The fixed bearing of a ball screw sits in an upright steel plate, 160 mm wide, 142 mm high and 20 mm thick, on a horizontal foot 180 mm wide. Design the brace that keeps this plate from tipping; one goes at each side, 100 a year in all. Take the plate's rear face and the foot's top as datum. The screw's axis is 72 mm up, in the middle of the width, and pushes or pulls with up to 10.5 kN. Behind the plate the foot runs on for 238 mm. A drive housing and motor 130 mm square lie there on the screw's axis. Foot bolts with 16 mm heads stand 222 mm behind the plate and 75 mm either side of the middle, and need a straight way in from above.

The thrust tips the plate with 10.5 kN x 72 mm = 756 N m. A triangular web behind each edge takes this in its own plane, where it is stiff.

Each web is 10 mm thick. Flush with the plate's edges, the pair leaves 140 mm between them, so the 130 mm motor has 5 mm each side. It runs 200 mm along the foot and ends 14 mm before the bolt heads. It climbs 110 mm up the plate, 38 mm above the screw's axis, so the push lands where the plate is backed.

At the foot, two webs have a section modulus of 2 x 10 x 200² / 6 = 133,000 mm³, and the stress is about 6 MPa. Stiffness, not strength, is what they are for.

S235 plate welds to both neighbours, and the laser cuts the outline in one pass. The tips are blunted to 15 mm, because a sharp point would burn away in the weld.

The model, in build123d:

```python
"""Bearing gusset, drawn lying flat: x runs back from the plate's rear face, y up from the foot's top."""

from math import pi
from build123d import *

EDGE_BREAK, HAND_HOLE = 0.3, 60  # cut edges are broken at the bench, also round openings from that size
TUMBLE_L, TUMBLE_VOLUME = 200, 150000  # smaller pieces are tumbled instead
COLUMN_T = 10
UP = (0, 0, 1)


def prism(points, t, z=0):
    with BuildSketch(Plane.XY.offset(z)) as outline:
        Polygon(*points, align=None)
    extrude(outline.sketch, t, dir=UP)


def tumbled(solid):
    return max(solid.bounding_box().size) <= TUMBLE_L and solid.volume < TUMBLE_VOLUME


def break_outline(builder):
    """Breaks a flat plate's outline and its large round openings on both faces."""
    if not tumbled(builder.part):
        bottom, *_, top = builder.faces().sort_by(Axis.Z)
        openings = [wire for face in (bottom, top) for wire in face.inner_wires() if len(wire.edges()) == 1 and wire.length > pi * HAND_HOLE]
        chamfer([edge for wire in (bottom.outer_wire(), top.outer_wire(), *openings) for edge in wire.edges()], EDGE_BREAK)


points = [(0, 0), (200, 0), (200, 15), (15, 110), (0, 110)]
t = COLUMN_T

with BuildPart() as part:
    prism(points, t)
    break_outline(part)

result = part.part
```
